- Closes the back of a robot's tubular head and carries its controller board, so that both draw out together.
- Datum: tube axis, x = 0 at the tube's rear end, inside toward -x.
- Tube: outside Ø38, bore Ø35.4. Two 1.7 mm countersunk screws come in from left and right at x = -3.
- Board: 1 mm thick, underside 5.5 mm below the axis, rear edge at x = -0.4. Two 1.7 x 5 mm screws at x = -9.6, 10 mm either side of the middle. The tube guides its front end.
- A USB-C port on the board is centred 2.9 mm below the axis. Plug grips measure up to 12.4 x 6.5 mm and must enter.
- Plugging in can take 20 N along the axis.
- It rides at the end of the arm, so it should be light.
- 200 pieces a year.

Board and cap are one drawer here: undo two side screws and the electronics come out with the lid.

The cap is a 1.4 mm disc in ABS, printed on its outer face. A short Ø35 skirt centres it in the tube, and two lugs inside take the side screws.

Two brackets, each 4.6 mm wide and 5.5 mm deep, stand out from the disc under the board's screw holes. They are deep enough for the 4 mm of screw that passes the board. They also rise straight up from the disc in printing, so the piece needs no supports.

When a plug is pushed in, the force goes through the board and brackets to the disc, whose rim bears on the end of the tube. The side screws only see the pull when it comes out.

The opening is 13.2 x 7.4 mm, about 0.4 mm clear of the largest grip all round, so a plug can seat fully in a port that lies behind the wall.

CAD program (OpenSCAD, mm):

```openscad
// Rear cap. The tube's axis runs along x at z = 27, and its rear end, the brief's x = 0, is at x = 20.6.

$fn = 96;
eps = 0.01;

HEAD_Z = 27;
SLIP = 0.2;  // a side, where pieces push together
LEAD = 0.4;  // lead-in chamfers
THIN = 1.3;
SCREW_PILOT = 1.4;  // self-tapping
BOARD_SCREW_L = 5;  // pan head
SHELL_SCREW_L = 6;  // countersunk
BOARD_BOSS_D = 4.6;
// lugs and skirts inside the shells
LUG_W = 5.5;
LUG_L = 4.8;
LUG_END = 2.4;
SKIRT_H = 1.6;
BARREL_D = 38;
HEAD_REAR = 22;
BARREL_BORE = BARREL_D - 2 * THIN;
REAR_SCREW_X = 17.6;
REAR_T = 1.4;
REAR_R = 1;
// controller
BOARD_Z = HEAD_Z - 5.5;
BOARD_T = 1;
BOARD_HOLES = [[11, -10], [11, 10]];
SHELF_T = 5.5;
// opening for the grip of a USB-C plug
USB_W = 13.2;
USB_H = 7.4;
USB_Z = 1.6;
TUBE_SCREW_ANGLES = [0, 180];

plug_d = BARREL_BORE - 2 * SLIP;
inside = HEAD_REAR - REAR_T;

module rod(d, z0, z1) {
    translate([0, 0, min(z0, z1)])
        cylinder(d = d, h = abs(z1 - z0));
}

// A round pilot with a lead-in at its end, which points down.
module spigot(d, root, end) {
    rod(d, root, end + LEAD);
    translate([0, 0, end])
        cylinder(d1 = d - 2 * LEAD, d2 = d, h = LEAD);
}

module pilot_hole(length) {
    rod(SCREW_PILOT, 0, -length - 0.6);
}

// Blocks for radial screws, inside a bore, trimmed round.
module lugs(angles, d, z0, z1) {
    intersection() {
        for (angle = angles)
            rotate([0, 0, angle])
                translate([d / 2 - LUG_L, -LUG_W / 2, z0])
                    cube([LUG_L + eps, LUG_W, z1 - z0]);
        rod(d, 0, z1);
    }
}

// z along the barrel, to the rear
module barrel() {
    translate([0, 0, HEAD_Z])
        rotate([90, 0, 90])
            children();
}

module rear_plate() {
    translate([0, 0, inside])
        rotate_extrude()
            intersection() {
                square([BARREL_D / 2, REAR_T]);
                offset(r = REAR_R)
                    square([BARREL_D - 2 * REAR_R, 2 * (REAR_T - REAR_R)], center = true);
            }
}

difference() {
    union() {
        barrel() {
            rear_plate();
            difference() {
                spigot(plug_d, inside + eps, inside - SKIRT_H);
                rod(plug_d - 2 * THIN, 0, inside + 2 * eps);
            }
            lugs(TUBE_SCREW_ANGLES, plug_d, REAR_SCREW_X - LUG_END, inside + eps);
        }
        // the board's shelf
        for (p = BOARD_HOLES)
            translate([p.x - BOARD_BOSS_D / 2, p.y - BOARD_BOSS_D / 2, BOARD_Z - SHELF_T])
                cube([inside + eps - p.x + BOARD_BOSS_D / 2, BOARD_BOSS_D, SHELF_T]);
    }

    // USB-C
    translate([inside - eps, 0, BOARD_Z + BOARD_T + USB_Z])
        rotate([90, 0, 90])
            linear_extrude(REAR_T + 2 * eps)
                offset(r = USB_H / 3)
                    square([USB_W - 2 * USB_H / 3, USB_H / 3], center = true);

    for (p = BOARD_HOLES)
        translate([p.x, p.y, BOARD_Z + BOARD_T])
            pilot_hole(BOARD_SCREW_L);

    barrel()
        for (angle = TUBE_SCREW_ANGLES)
            rotate([0, 0, angle])
                translate([BARREL_D / 2, 0, REAR_SCREW_X])
                    rotate([0, 90, 0])
                        pilot_hole(SHELL_SCREW_L);
}
```
